Please design the cover that closes a servo's gear train and mounts it in its frame. Datum: centre of the joint with the 40 × 20 mm case, z up, x toward the output.

- Frame: opening 41 × 20.5 mm; four 4.4 mm holes on 48 × 10 mm, open outward.
- Deck ridges, 1.6 mm high, reach x = ±18.7 and y = ±8.7 and must locate the cover.
- Ball bearing 10 × 3 mm at (10, 0), z = 11.2 to 14.2, 230 N; its 6 mm shaft leaves through a 0.7 mm O-ring.
- Bushes 4 × 1.8 mm at x = −0.5 and −9.2, flange undersides at z = 11.1.
- Output wheel: radius 8.3. Its lug, 2.4 mm wide, radius 7, z = 8.05 to 10.85, must stop at ±95° from +x under 400 N.
- First wheel: radius 7.35 at x = −0.5, z = 0.35 to 1.35. Third wheel, above it: radius 6.9, z = 8.45 to 10.85.
- M2 screws rise 5.8 mm at (±17.6, ±7.6). M1.4 × 16 screws at (3.4, ±8.3) go 3.1 mm into the case.

Splashes: a 0.8 mm cord in the case's top face, laid inside all six screws, seals against the cover's underside. 30,000 a year.

Bearing seat, bushes, stops and mounting ears all have to hold position to one another, so they are moulded as one piece in glass-filled nylon. Everything, the ears' slots included, draws along z, so the mould needs no slides.

The inside walls are 0.02 mm a side tight on the deck's ridges, which keeps the shaft seats in line. The bearing is pressed into a 9.97 mm pocket. Above it a 7.15 mm gland squeezes the O-ring by about 17%.

Two blocks 3.1 mm thick, tied to roof and wall, meet the lug face to face; 400 N on their 1.65 × 2.5 mm contact is about 97 MPa, close to the nylon's limit.

The corners are solid round 1.65 mm pilots, in which the M2 screws form their own threads. The ears are 2.4 mm thick with a 1 mm rib, and the main walls are about 1.3 mm.

The part in CadQuery (millimetres):

```python
"""Gear cover."""

import math
import cadquery as cq

LENGTH, WIDTH, CORNER_R = 40, 20, 1.5
DRAFT = 0.5
OUTPUT_X = 10
CENTRE_X = OUTPUT_X - 10.5  # centre shaft
MOTOR_X = CENTRE_X - 8.7  # motor and gear pin
CORNER_X = 17.6
CORNER_Y = 7.6
TOP_X = 3.4
TOP_Y = 8.3
CORNERS = [(sx * CORNER_X, sy * CORNER_Y) for sx in (-1, 1) for sy in (-1, 1)]
TOP_SCREWS = [(TOP_X, -TOP_Y), (TOP_X, TOP_Y)]
SEAT_WALL = 1.2
SEAT_PLAY = 0.1
SIDE_BOSS_R = 1.8
EAR_Z, EAR_T, EAR_SPAN = 2.7, 2.4, 54
MOUNT_X, MOUNT_Y, MOUNT_D, MOUNT_SLOT = 48, 10, 4.4, 2.6  # standard servo mount, 48 x 10
RIB_W, RIB_H, RIB_END = 1.5, 1, 24.6
SHOULDER_Z, CHEEK_Z, ROOF_Z, BOSS_Z = 10.9, 12.9, 14.2, 15.7
CHEEK_X = (-2.4, 1.8, 16.1, 17.4)
ROOF_X, ROOF_W, ROOF_R, COVE_R = (-18.7, -13.8, 16.5, 18.9), 18, 0.8, 0.6
BOSS_D, BOSS_CHAMFER, NOTCHES, NOTCH_R, NOTCH_AT = 13, 0.7, 6, 1, 6.7
LABEL_X, LABEL_L, LABEL_W, LABEL_DEPTH = -6.3, 12.6, 14.4, 0.2
COUNTERBORE_D, SHAFT_HOLE_D, EDGE_R = 3.7, 6.2, 0.2
COVER_WALL, CEILING_Z, INSIDE_R = 1.3, 12.8, 0.3
CORNER_BLOCK, PILOT_D, PILOT_DEPTH = 2.15, 1.65, 9.4  # the corner blocks hold the deck down
REGISTER_PRESS = 0.02  # a side: the cover's walls grip the deck's ridges, so the shafts' seats stay in line
STOP_ANGLE, STOP_T, STOP_Z, STOP_CORE_AT = 95, 3.1, 8.35, 8.2  # end stops, 5 degrees past the controller's range
WHEEL_1 = (0.3, 48, -0.5)
TIP_CUT = 0.1
PRESS = 0.03
BUSH_PRESS = 0.04
LEAD_IN = 0.15
END_PLAY = 0.2  # of each gear between deck and cover; the gears' faces stand further apart than that
PINION_TOP_Z = 10.9
BUSH_D = 4
BUSH_L = 1.8
BUSH_FLANGE_T = 0.3
COVER_BUSH_Z = PINION_TOP_Z + END_PLAY
BEARING_D = 10
BEARING_W = 3
LOWER_BEARING_Z, UPPER_BEARING_Z, RELIEF_D, RELIEF = 1.9, 11.2, 8.8, 0.2
LUG_W = 2.4
SHAFT_GLAND_D = 7.15
SHAFT_GLAND_Z = 15.1


def level(z):
    return cq.Workplane("XY", origin=(0, 0, z))


def tip_d(gear):
    module, teeth, shift = gear
    return module * (teeth + 2 + 2 * shift - (2 * TIP_CUT if shift > 0 else 0))


def profile(points):
    """A closed outline of (x, z) points, to revolve about z or to extrude across."""
    return cq.Workplane("XZ").polyline(points).close()


def rounded(length, width, r):
    return cq.Sketch().rect(length, width).vertices().fillet(r).reset()


def cut_corners(wall, block):
    """The inside of a wall, with each corner cut off at 45 degrees so far from its screw."""
    cut = (LENGTH + WIDTH) / 2 - 2 * wall - CORNER_X - CORNER_Y + block * math.sqrt(2)
    return cq.Sketch().rect(LENGTH - 2 * wall, WIDTH - 2 * wall).vertices().chamfer(cut).reset()


def cover_skin():
    """The gear cover's outside, as one solid."""
    a, b, c, d = ROOF_X
    run = 1 / (ROOF_Z - SHOULDER_Z)  # both slopes run on into the body
    slopes = profile([
        (a - (b - a) * run / 2, SHOULDER_Z - 0.5),
        (d + (d - c) * run / 2, SHOULDER_Z - 0.5),
        (c, ROOF_Z),
        (b, ROOF_Z),
    ]).extrude(WIDTH, both=True)
    roof = (
        level(SHOULDER_Z - 1)
        .rect(LENGTH, ROOF_W)
        .extrude(ROOF_Z - SHOULDER_Z + 1, taper=2 * DRAFT)
        .intersect(slopes)
    )
    roof = roof.edges().filter(lambda e: e.BoundingBox().zlen > 2).fillet(ROOF_R)
    roof = roof.edges(">Z").fillet(2 * EDGE_R)

    a, b, c, d = CHEEK_X
    above = profile([
        (-LENGTH, SHOULDER_Z),
        (a, SHOULDER_Z),
        (b, CHEEK_Z),
        (c, CHEEK_Z),
        (d, SHOULDER_Z),
        (LENGTH, SHOULDER_Z),
        (LENGTH, BOSS_Z),
        (-LENGTH, BOSS_Z),
    ]).extrude(WIDTH, both=True)
    skin = (
        level(EAR_Z)
        .placeSketch(rounded(LENGTH, WIDTH, CORNER_R))
        .extrude(CHEEK_Z - EAR_Z, taper=DRAFT)
        .cut(above)
    )
    skin = (
        skin.edges("|Y")
        .filter(lambda e: e.Center().z > SHOULDER_Z - 0.1 and a - 1 < e.Center().x < d + 1)
        .fillet(ROOF_R)
    )
    skin = (
        skin.edges()
        .filter(lambda e: e.BoundingBox().zmin > SHOULDER_Z - 0.1 and e.BoundingBox().ylen < WIDTH - 1)
        .fillet(EDGE_R)
    )

    # the cove where the roof meets the walls
    foot = cq.selectors.BoxSelector(
        (-19, -ROOF_W / 2 - 0.1, SHOULDER_Z - 0.1), (19, ROOF_W / 2 + 0.1, CHEEK_Z + 0.1), boundingbox=True
    )
    skin = skin.union(roof).edges(foot).fillet(COVE_R)

    label = (
        level(ROOF_Z - LABEL_DEPTH)
        .placeSketch(rounded(LABEL_L, LABEL_W, 0.6))
        .extrude(LABEL_DEPTH)
        .translate((LABEL_X, 0, 0))
    )
    skin = (
        skin.union(cover_ears())
        .union(level(0).placeSketch(rounded(LENGTH, WIDTH, CORNER_R)).extrude(EAR_Z))
        .union(cover_boss().translate((OUTPUT_X, 0, 0)))
        .cut(label)
    )
    for x, y in TOP_SCREWS:
        skin = skin.cut(counterbore().translate((x, y, 0)))
    return skin


def counterbore():
    """The recess for a top screw's head, with a rounded mouth."""
    r, lip, top = COUNTERBORE_D / 2, 1.5 * EDGE_R, ROOF_Z + 0.02
    bend = lip * (1 - math.sqrt(0.5))
    return (
        cq.Workplane("XZ")
        .moveTo(r, top - lip)
        .threePointArc((r + bend, top - bend), (r + lip, top))
        .lineTo(0, top)
        .lineTo(0, CHEEK_Z)
        .lineTo(r, CHEEK_Z)
        .close()
        .revolve(360, (0, 0, 0), (0, 1, 0))
    )


def cover_ears():
    top = EAR_Z + EAR_T
    mounts = (
        cq.Sketch()
        .rarray(MOUNT_X, MOUNT_Y, 2, 2)
        .circle(MOUNT_D / 2)
        .reset()
        .rarray(EAR_SPAN, MOUNT_Y, 2, 2)
        .rect(EAR_SPAN - MOUNT_X, MOUNT_SLOT)
        .reset()
        .clean()
    )
    ears = (
        level(EAR_Z)
        .placeSketch(rounded(EAR_SPAN, WIDTH, CORNER_R))
        .extrude(EAR_T, taper=DRAFT)
        .cut(level(EAR_Z).placeSketch(mounts).extrude(EAR_T))
    )
    ears = ears.edges(">Z").fillet(EDGE_R)

    ears = ears.union(level(top).slot2D(2 * RIB_END, RIB_W).extrude(RIB_H, taper=2))
    ears = ears.edges(">Z").fillet(1.5 * EDGE_R)
    ears = ears.edges(
        cq.selectors.BoxSelector((-RIB_END - 0.1, -RIB_W, top - 0.01), (RIB_END + 0.1, RIB_W, top + 0.01))
    ).fillet(1.5 * EDGE_R)

    # blends the ears into the end walls
    cove = (
        level(top - 1)
        .rect(EAR_SPAN, 2 * WIDTH)
        .extrude(1)
        .union(level(top).placeSketch(rounded(LENGTH - 0.1, WIDTH - 0.1, CORNER_R)).extrude(1))
    )
    cove = (
        cove.edges(
            cq.selectors.BoxSelector((-LENGTH / 2, -WIDTH / 2, top - 0.01), (LENGTH / 2, WIDTH / 2, top + 0.01))
        )
        .fillet(2.5 * EDGE_R)
    )
    bounds = (
        level(0)
        .placeSketch(rounded(LENGTH + 1, WIDTH + 1, CORNER_R + 0.55))
        .extrude(BOSS_Z)
        .intersect(level(0).rect(EAR_SPAN, WIDTH - 0.14).extrude(BOSS_Z))
    )
    return ears.union(cove.intersect(bounds))


def cover_boss():
    r = BOSS_D / 2
    boss = profile([
        (0, ROOF_Z - 1),
        (r, ROOF_Z - 1),
        (r, BOSS_Z - BOSS_CHAMFER),
        (r - BOSS_CHAMFER, BOSS_Z),
        (0, BOSS_Z),
    ]).revolve(360, (0, 0, 0), (0, 1, 0))
    notches = level(ROOF_Z - 1).polarArray(NOTCH_AT, 0, 360, NOTCHES).circle(NOTCH_R).extrude(3)
    return boss.cut(notches)


def room_plan(inset):
    """The room's outline, drawn in by so much all round."""
    return (
        cut_corners(SEAT_WALL + SEAT_PLAY + REGISTER_PRESS + inset, CORNER_BLOCK + inset)
        .push(TOP_SCREWS)
        .circle(SIDE_BOSS_R + inset, mode="s")
        .reset()
        .clean()
        .vertices()
        .fillet(0.6 - inset)
        .reset()
    )


def cover_room():
    """All that the core forms inside the gear cover."""
    inner_z, taper = SHOULDER_Z - COVER_WALL, math.tan(math.radians(DRAFT))
    a, b, c, d = ROOF_X
    slopes = profile([
        (a + 0.4, inner_z),
        (d - 0.7, inner_z),
        (c - 0.6, CEILING_Z),
        (b + 0.3, CEILING_Z),
    ]).extrude(WIDTH, both=True)
    under_roof = (
        level(inner_z)
        .rect(LENGTH, ROOF_W - 2 * COVER_WALL)
        .extrude(CEILING_Z - inner_z, taper=2 * DRAFT)
        .intersect(slopes)
        .edges("not <Z")
        .fillet(2 * INSIDE_R)
        .union(level(0).rect(LENGTH, WIDTH).extrude(inner_z))
    )

    room = (
        cq.Workplane("XY")
        .placeSketch(room_plan(0), room_plan(taper * CEILING_Z).moved(cq.Location((0, 0, CEILING_Z))))
        .loft(ruled=True)
        .intersect(under_roof)
    )
    # the top screws' bosses are relieved for the first wheel
    room = room.union(
        level(0).center(CENTRE_X, 0).circle(tip_d(WHEEL_1) / 2 + 0.2).extrude(LOWER_BEARING_Z)
    )

    # bosses for the bearing and the bushes, the rib that ties them, pads under the top screws
    bush_z = COVER_BUSH_Z + BUSH_FLANGE_T
    bushes = [(CENTRE_X, 0), (MOTOR_X, 0)]
    room = (
        room.cut(level(UPPER_BEARING_Z).center(OUTPUT_X, 0).circle(BEARING_D / 2 + 1.2).extrude(2))
        .cut(level(UPPER_BEARING_Z).pushPoints(TOP_SCREWS).circle(COUNTERBORE_D / 2 + 1).extrude(2))
        .cut(level(bush_z).pushPoints(bushes).circle(BUSH_D / 2 + 1.1).extrude(2))
        .cut(level(bush_z).center((OUTPUT_X + MOTOR_X) / 2, 0).rect(OUTPUT_X - MOTOR_X, 1.2).extrude(2))
    )

    # two blocks, tied to roof and wall, that the output gear's lug meets face to face
    for side in (1, -1):
        y = side * (LUG_W + STOP_T) / 2
        block = (
            level(0)
            .rect(4.2, STOP_T)
            .extrude(CEILING_Z - STOP_Z, taper=DRAFT)
            .rotate((0, 0, 0), (1, 0, 0), 180)
            .translate((BEARING_D / 2 + 0.05 + 4.2 / 2, y, CEILING_Z))
            .rotate((0, 0, 0), (0, 0, 1), side * STOP_ANGLE)
            .translate((OUTPUT_X, 0, 0))
        )
        core = (  # cored behind the side wall
            level(0)
            .slot2D(STOP_T - 1.8, 1, 90)
            .extrude(CHEEK_Z - COVER_WALL - STOP_Z, taper=DRAFT)
            .translate((STOP_CORE_AT, y, STOP_Z))
            .rotate((0, 0, 0), (0, 0, 1), side * STOP_ANGLE)
            .translate((OUTPUT_X, 0, 0))
        )
        room = room.cut(block).union(core)

    pilot = cq.Solid.makeCone(PILOT_D / 2, PILOT_D / 2 - taper * PILOT_DEPTH, PILOT_DEPTH)
    screw = cq.Solid.makeCone(0.75 + taper * CHEEK_Z, 0.75, CHEEK_Z)
    return (
        room.union(bearing_pocket().translate((OUTPUT_X, 0, 0)))
        .union(level(bush_z).pushPoints(bushes).circle((BUSH_D - BUSH_PRESS) / 2).extrude(BUSH_L))
        .union(level(0).pushPoints(CORNERS).eachpoint(lambda loc: pilot.moved(loc)))
        .union(level(0).pushPoints(TOP_SCREWS).eachpoint(lambda loc: screw.moved(loc)))
    )


def bearing_pocket():
    r, top = (BEARING_D - PRESS) / 2, UPPER_BEARING_Z + BEARING_W
    return profile([
        (0, UPPER_BEARING_Z),
        (r + LEAD_IN, UPPER_BEARING_Z),
        (r, UPPER_BEARING_Z + 2 * LEAD_IN),
        (r, top),
        (RELIEF_D / 2, top),
        (RELIEF_D / 2, top + RELIEF),
        (SHAFT_GLAND_D / 2, top + RELIEF),
        (SHAFT_GLAND_D / 2, SHAFT_GLAND_Z),
        (SHAFT_HOLE_D / 2, SHAFT_GLAND_Z),
        (SHAFT_HOLE_D / 2, BOSS_Z),
        (0, BOSS_Z),
    ]).revolve(360, (0, 0, 0), (0, 1, 0))


result = cover_skin().cut(cover_room())
```
